A cabinet door 638 mm tall hangs on two hinges, 472 mm apart, and must swing 180°. This is the fixed half of each hinge, on the frame round the door.

Take the pin's axis as datum, y along it from the hinge's middle, x away from the shut door. The frame's back face lies 1.6 mm behind the axis, and the leaf is joined to it there. A notch in the frame gives the barrel 54 mm of length and 3.3 mm to each side of the axis. The door's edge swings round the axis 3.0 mm from it, along the whole barrel, so no more than that is free in front.

The door's half has one knuckle, from y = -12.5 to 12.5, and grips a 3 mm pin, 51 mm long, that turns with the door.

The door weighs about 2 kg, with its centre 126 mm from the axis: 20 N endwise, and 20 x 126 / 472 = 5 N sideways at each hinge. The hinge also earths the door. Indoors, opened by hand. 4,000 a year, two for each panel.

Two knuckles outside the door's single one hold the pin at both ends, so the sideways 5 N can't tilt it. Each is 12.7 mm long and starts 0.3 mm beyond the door's knuckle. Together they make a barrel of 51 mm, which leaves 1.5 mm at each end of the notch.

I stamp the leaf from 1.0 mm DC01 in a progressive die, which also curls the knuckles; this steel takes the tight curl. The bore is 3.2 mm, so the 3 mm pin turns freely. The barrel's radius is then 1.6 + 1.0 = 2.6 mm. That clears the notch's sides by 0.7 mm, and the door's edge by 0.4 mm. The pin's play takes 0.1 mm of this, and two coats of powder, some 0.07 mm each, take 0.14 mm, so 0.16 mm stays free. Sheet of 1.2 mm would clear the door's edge by only 0.2 mm, and the painted door would rub on the barrel by about 0.04 mm.

The flat runs on from the curl at 1.6 mm behind the axis, just where the frame's back is, so it needs no offset bend. It reaches x = 17 mm and has two 4.5 mm holes, 36 mm apart, for plug welds. Powder coat follows the welding, but the bores stay bare to earth the door.

The model, in build123d:

```python
"""Trim leaf."""

from math import cos, radians, sin
from build123d import *

SIDES = (-1, 1)


def turned(point, angle, about=(0, 0)):
    x, y, a = point[0] - about[0], point[1] - about[1], radians(angle)
    return about[0] + x * cos(a) - y * sin(a), about[1] + x * sin(a) + y * cos(a)


def polar(start, length, angle):
    return turned((start[0] + length, start[1]), angle, start)


HINGE_L = 51
HINGE_BORE = 3.2
LEAF_T, LEAF_W, KNUCKLE_L = 1, 17, 25  # in sheet of 1.2 the barrel would rub on the painted door
LEAF_HOLE_D, LEAF_HOLE_X, LEAF_HOLE_Y = 4.5, 10.5, 18


def outline(*corners):
    """A polygon; a corner (x, y, r) is rounded."""
    with BuildSketch() as sketch:
        Polygon(*[c[:2] for c in corners], align=None)
        for x, y, r in (c for c in corners if len(c) == 3):
            fillet(sketch.vertices().sort_by_distance((x, y, 0))[0], r)
    return sketch.sketch


def rect(x0, x1, y0, y1, r=0):
    with BuildSketch() as sketch:
        with Locations(((x0 + x1) / 2, (y0 + y1) / 2)):
            Rectangle(abs(x1 - x0), abs(y1 - y0))
        if r:
            fillet(sketch.vertices(), r)
    return sketch.sketch


def prism(sketch, start, end, plane=Plane.XY):
    """A sketch on a plane, extruded between two offsets from it."""
    with BuildPart() as part:
        with BuildSketch(plane.offset(start)):
            add(sketch)
        extrude(amount=end - start)
    return part.part


def across(sketch, width, plane=Plane.XY):
    return prism(sketch, -width / 2, width / 2, plane)


bore = HINGE_BORE
side = -1
knuckles = [(j * (KNUCKLE_L / 2 + 0.3), j * HINGE_L / 2) for j in SIDES]

inner, outer = bore / 2, bore / 2 + LEAF_T
with BuildSketch() as curl:
    Circle(outer)
    Circle(inner, mode=Mode.SUBTRACT)
    add(outline((0, 0), (0, side * 2 * outer), polar((0, 0), 2 * outer, side * 20)), mode=Mode.SUBTRACT)
    add(rect(0, LEAF_W, side * inner, side * outer))
with BuildPart() as leaf:
    add(across(rect(outer + 0.6, LEAF_W, side * inner, side * outer), HINGE_L, Plane.XZ))
    for start, end in knuckles:
        add(prism(curl.sketch, start, end, Plane.XZ))
    with Locations(*[(LEAF_HOLE_X, j * LEAF_HOLE_Y) for j in SIDES]):
        Hole(LEAF_HOLE_D / 2)  # for plug welds

result = leaf.part
```
